Please design the cap that seats a cable conduit in a window regulator's plastic guide. There are two in each product, 60,000 a year.

The guide has a round socket 7.4 mm in bore and 7 mm deep. A slot 1.8 mm wide runs along the socket and through its floor, for the cable. The conduit is 5 mm across with a bare cut end, and its 1.5 mm cable runs on through the cap. A rubber sleeve, 10.5 mm across, covers the conduit from 4 mm outside the socket's mouth.

The conduit pushes toward the socket's floor with up to 380 N when the motor stalls. That push is all that holds cap and conduit in place, so the cap must pass it to the floor and nowhere else. Temperatures run from -30 to 80 °C, and the door is damp.

The thrust should go straight through, from the conduit's end to the socket's floor. So the cap is a cup with a floor 1.5 mm thick and a 2.4 mm hole for the cable. The conduit's cut end bears on 15 mm², which makes 25 MPa at stall. Acetal takes this for short times, though a bare cut end on plastic is a point to watch in the life test.

Outside, the cup is 7.2 mm across, an easy fit in the socket. A flange 11 mm across covers the mouth but sits 7.2 mm from the cup's end, 0.2 mm clear, so that it can't take the load from the floor. The cap is 11 mm long and ends where the sleeve begins. It surrounds 9.5 mm of the conduit's length with a 5.2 mm bore.

The cup's walls are drafted along the axis. The mould parts under the flange and needs only a core pin for the bore.

The model, in OpenSCAD:

```openscad
// Conduit cap.

$fn = 96;

DRAFT = 0.6;
SLOPE = tan(DRAFT);
PLAY = 0.2;
SOCKET_DEPTH = 7;
END_BORE = 2.4;
CONDUIT_D = 5;
SLEEVE_GAP = 4;
CAP_D = 7.2;
CAP_FLANGE = [11, 1];
CAP_FLOOR = 1.5;
CAP_L = SOCKET_DEPTH + SLEEVE_GAP;

// root of the flange, its upper rim, and the outer edge of the end
ROOT_FILLET = 1;
RIM_FILLET = 0.4;
END_FILLET = 0.3;

r = CAP_D / 2;
bore = (CONDUIT_D + PLAY) / 2;
under = SOCKET_DEPTH + PLAY;
flange = CAP_FLANGE[0] / 2;
over = under + CAP_FLANGE[1];

// each point: radius, height, fillet
profile = [
    [END_BORE / 2, 0, 0],
    [r - under * SLOPE, 0, END_FILLET],
    [r, under, 0],
    [flange, under, 0],
    [flange, over, RIM_FILLET],
    [r, over, ROOT_FILLET],
    [r - 0.05, CAP_L, 0],
    [bore + (CAP_L - CAP_FLOOR) * SLOPE, CAP_L, 0],
    [bore, CAP_FLOOR, 0],
    [END_BORE / 2, CAP_FLOOR, 0],
];

function xy(p) = [p[0], p[1]];
function unit(v) = v / norm(v);

// arc of the given radius, tangent to both sides of the corner p between a and b
function corner_arc(a, p, b, radius, steps = $fn / 4) =
    let (
        u = unit(a - p),
        v = unit(b - p),
        half = acos(u * v) / 2,
        inward = unit(u + v),
        centre = p + inward * radius / sin(half),
        middle = atan2(-inward[1], -inward[0]),
        sweep = sign(cross(u, v)) * (90 - half)
    )
    [for (i = [0 : steps])
        let (angle = middle + sweep * (1 - 2 * i / steps))
        centre + radius * [cos(angle), sin(angle)]];

module filleted(points) {
    n = len(points);
    polygon([
        for (i = [0 : n - 1])
            let (p = points[i])
            each p[2] > 0
                ? corner_arc(xy(points[(i + n - 1) % n]), xy(p), xy(points[(i + 1) % n]), p[2])
                : [xy(p)]
    ]);
}

rotate_extrude()
    filleted(profile);
```
